People walk beside this truck and lean on it, so its drive needs a smooth, light cover that one fitter can slide on from the front; 200 a year. With x forward from the mast's back, y to the far side and z from the floor, it fits between side plates at y = ±355, whose edge runs through (305, 748), (445, 723), (524, 642), (598, 428) and (640, 182), and between a wall at x = 303 and a bumper at z = 180, and is held by M6 screws on padded posts at (345, ±100) and by two rubber-capped pegs behind its lower edge. Inside, motors reach z 607 at (450, 0) and z 555 at (575, 149); a 62 mm tiller neck stands at x = 400, and 22 mm devices sit on top at (478, 125) and (492, -120) and in front at z 588.

This is a shell about 700 mm wide. At 200 a year an injection mould of that size would not pay, and folded sheet can't follow the curved side plates. Vacuum-formed ABS, 4 mm thick, needs only one mould half, and its colour goes right through, so scratches don't show.

The form bulges forward and upward in soft curves, without undercuts, so it leaves the mould freely. Its crowned surface also stiffens it against leaning.

It is trimmed to 704 mm, which leaves 3 mm to each side plate, and ends 2 mm from wall and bumper, so it doesn't rub. A slot 72 mm wide runs in from the rear edge and lets the cover slide round the tiller's neck with 5 mm to spare.

Two 6.6 mm holes take the screws, and three of 22.5 mm the devices. These are drilled in a jig after forming, since formed holes would not keep their place.

The model, in CadQuery:

```python
"""Drive cover."""

import math
import cadquery as cq

UP = (0, 0, 1)
FRONT = (1, 0, 0)
SIDES = (-1, 1)  # near, far
CLEAR = {3: 3.4, 4: 4.5, 5: 5.5, 6: 6.6, 8: 9, 10: 11, 12: 13.5, 16: 17.5}
PANEL_HOLE = 22.5
DECK_TOP = 785
TILLER_X = 400
PIVOT_Z = 900
COVER_X0, COVER_Y, COVER_Z0, COVER_T, COVER_SLOT = 305, 352, 180, 4, 72
COVER_ROWS = [(642, 150, 718, 150, 0, 250, 0), (640, 190, 715, 190, 0, 250, 0), (637, 232, 712, 236, 0, 250, 0), (632, 256, 701, 262, 0, 250, 0),
              (612, 370, 683, 380, 2, 240, 0), (586, 470, 662, 490, 5, 220, 0), (551, 575, 637, 600, 9, 200, 0.1),
              (524, 640, 614, 683, 12, 185, 0.25),
              (499, 680, 586, 741, 15, 175, 0.5), (465, 711, 546, 777, 20, 170, 0.8), (422, 730, 490, 789, 27, 170, 1),
              (360, 742, 400, 791, 31, 170, 1), (270, 747, 270, 793, 36, 170, 1)]
CROWN = [(358, -0.17, -0.2), (352, 0, 0), (343, 0.17, 0.27), (328, 0.33, 0.55), (305, 0.47, 0.76), (275, 0.59, 0.87), (240, 0.7, 0.93),
         (205, 0.78, 0.97),
         (170, 0.86, 1), (130, 0.92, 1), (70, 0.98, 1), (0, 1, 1)]  # y, share of the rise on the front and on the top
COVER_SCREWS = [(345, s * 100) for s in SIDES]
COVER_STOP = (478, 125)
COVER_KEY = (492, -120)
INSET_Z = 588
BUMPER_NOSE = 758


def holes(diameter, places, depth):
    """Drills that go down from each place, against its z."""
    drill = cq.Solid.makeCylinder(diameter / 2, depth, cq.Vector(0, 0, 0), cq.Vector(0, 0, -1))
    return cq.Compound.makeCompound([drill.moved(p) for p in places])


def running(lengths):
    """The distance covered at each row."""
    totals = [0]
    for length in lengths:
        totals.append(totals[-1] + length)
    return totals


def eased(rows, run, count):
    """Rows at even steps, on curves that pass through the given ones and never overshoot them."""
    rates = [[(v - u) / (q - p) for u, v in zip(a, b)] for a, b, p, q in zip(rows, rows[1:], run, run[1:])]
    slopes = [rates[0], *([2 * p * q / (p + q) if p * q > 0 else 0 for p, q in zip(a, b)] for a, b in zip(rates, rates[1:])), rates[-1]]
    out = []
    for i in range(count):
        s = run[-1] * i / (count - 1)
        k = max(0, min(sum(s > a for a in run) - 1, len(rows) - 2))
        h = run[k + 1] - run[k]
        t = (s - run[k]) / h
        out.append([(1 + 2 * t) * (1 - t) ** 2 * a + t * (1 - t) ** 2 * h * p + t * t * (3 - 2 * t) * b + t * t * (t - 1) * h * q for a, b, p,
                    q in zip(rows[k], rows[k + 1], slopes[k], slopes[k + 1])])
    return out


def cover_skin():
    """The cover's outer face, drawn on past its trim lines."""
    up = running(math.dist(a[2:4], b[2:4]) for a, b in zip(COVER_ROWS, COVER_ROWS[1:]))
    across = eased(CROWN, running(math.hypot(a[0] - b[0], 80 * (a[1] - b[1])) for a, b in zip(CROWN, CROWN[1:])), 20)
    net = []
    for x0, z0, x1, z1, step, half, flat in eased(COVER_ROWS, up, 44):
        rise, row = cq.Vector(x1 - x0, 0, z1 - z0), []
        for y, front, top in across:
            t = min(max((half + 55 - y) / 75, 0), 1)
            row.append(cq.Vector(x0, y, z0) + rise * (front + (top - front) * flat) + rise.normalized() * (step * t * t * (3 - 2 * t)))
        net.append(row + [cq.Vector(p.x, -p.y, p.z) for p in row[-2::-1]])
    return cq.Face.makeSplineApprox(net, tol=0.4, minDeg=3, maxDeg=3)


skin = cover_skin()


def on_cover(start, way):
    """The place where a line meets the cover, z pointing out of it."""
    start = cq.Vector(*start)
    line = cq.Edge.makeLine(start, start + cq.Vector(*way) * 1000)
    ends = sorted(line.split(skin).Vertices(), key=lambda v: (v.Center() - start).Length)
    point = ends[1].Center()
    normal = skin.normalAt(point)
    return cq.Location(cq.Plane(point, cq.Vector(*FRONT) - normal * normal.x, normal))


def on_cover_top(x, y):
    return on_cover((x, y, 0), UP)


trim = (
    cq.Workplane("XY")
    .box(BUMPER_NOSE - COVER_X0, 2 * COVER_Y, PIVOT_Z, centered=(False, True, False))
    .translate((COVER_X0, 0, COVER_Z0 + 2))
)
slot = (
    cq.Workplane("XY", origin=(TILLER_X - 75, 0, DECK_TOP))
    .slot2D(150 + COVER_SLOT, COVER_SLOT)
    .extrude(100)
)
panel_places = [on_cover_top(*COVER_STOP), on_cover_top(*COVER_KEY), on_cover((0, 0, INSET_Z), FRONT)]

cover = (
    cq.Workplane(obj=skin.thicken(-COVER_T))
    .intersect(trim)
    .cut(slot)
    .cut(holes(CLEAR[6], [cq.Location((x, y, PIVOT_Z)) for x, y in COVER_SCREWS], 100))
    .cut(holes(PANEL_HOLE, [p * cq.Location((0, 0, 5)) for p in panel_places], 15))
)

result = cover
```
